The job is to hold a thin ball bearing in an oval shape, so that it bends a gear cup into mesh at two opposite places. Datum: the face away from the motor.

The bearing's bore is 35.56 mm when round. Its inner race is 8.1 mm wide and 1.35 thick, and it is pressed on from the motor side. The oval must rise 0.23 mm over its mean radius and fall as much below. The cup pulls the bearing away from the motor with up to 180 N, and pushes it as hard toward the motor when the drive brakes.

A coupling ring drives the part from the datum side. It has two opposite lugs, 5.97 mm wide and 2.7 high, between 13.5 and 17.2 mm radius, and fits at any angle. A 22 mm hub passes through, up to 0.2 mm off centre. A thrust washer bears on the other face, and 8.7 mm is free between ring and washer after end play.

2.5 N m at most, 6,000 rpm, greased. 5,000 a year.

An ellipse cannot be turned simply, so I mill it on a bored C45 blank, held by a stub that is faced off afterwards. The axes are 35.12 and 36.04 mm. Their mean of 35.58 is 0.02 over the bearing's bore, a light press fit.

The 8.7 mm of length divides into 8.1 for the race and a 0.6 mm shoulder, which takes the cup's pull. The shoulder is round, 37.4 mm across. It stands 0.68 mm above the seat on the long axis and 1.14 on the short one, so it backs the race all round, except where the coupling slots cut through it, and stays below the race's 1.35 mm. Toward the motor there is no shoulder: against the push of braking, the race is held by its press fit and by retaining compound on the degreased seat, which 180 N loads with only about 0.2 N/mm² in shear.

The lugs need slots, and these weaken the seat. I put them on the short axis, where the bearing carries no load. They are 6 mm wide, for 0.03 of play, and 3 deep, which clears the lugs' tips. The 22.4 mm bore leaves the hub its 0.2 mm of offset.

CAD program (build123d, mm):

```python
"""Cam. Oval plug of the wave generator with a shoulder for its bearing, its long axis on y, its coupling slots on the unloaded short axis. Origin: its inner face."""

from build123d import *

LEAD = 0.3  # lead-in of spigots and seats
WAVE = 0.23  # rise of the oval over its mean radius
FLEX_ID = 35.56
FLEX_INNER_W = 8.1
HUB_D = 22
CAM_D = FLEX_ID + 0.02  # mean; a light press fit, which takes up the balls' play
CAM_SHOULDER_D = 37.4  # takes the cup's pull on the bearing
CAM_SHOULDER_T = 0.6
FLOAT = 0.2  # shaft offset that the coupling takes up
LUG_W = 6
SLOT_DEPTH = 3  # in the cam
FLOAT_BORE_D = HUB_D + 2 * FLOAT
LOW = (Align.CENTER, Align.CENTER, Align.MIN)

with BuildPart() as cam:
    Cylinder(CAM_SHOULDER_D / 2, CAM_SHOULDER_T, align=LOW)
    with BuildSketch(Plane.XY.offset(CAM_SHOULDER_T)):
        Ellipse(CAM_D / 2 - WAVE, CAM_D / 2 + WAVE)
    extrude(amount=FLEX_INNER_W)
    Hole(FLOAT_BORE_D / 2)
    rims = cam.edges().filter_by(Axis.Z, reverse=True).group_by(Axis.Z)
    chamfer([*rims[-1], rims[0].sort_by(SortBy.RADIUS)[0]], LEAD)
    Box(2 * CAM_D, LUG_W, SLOT_DEPTH, align=LOW, mode=Mode.SUBTRACT)

result = cam.part
```
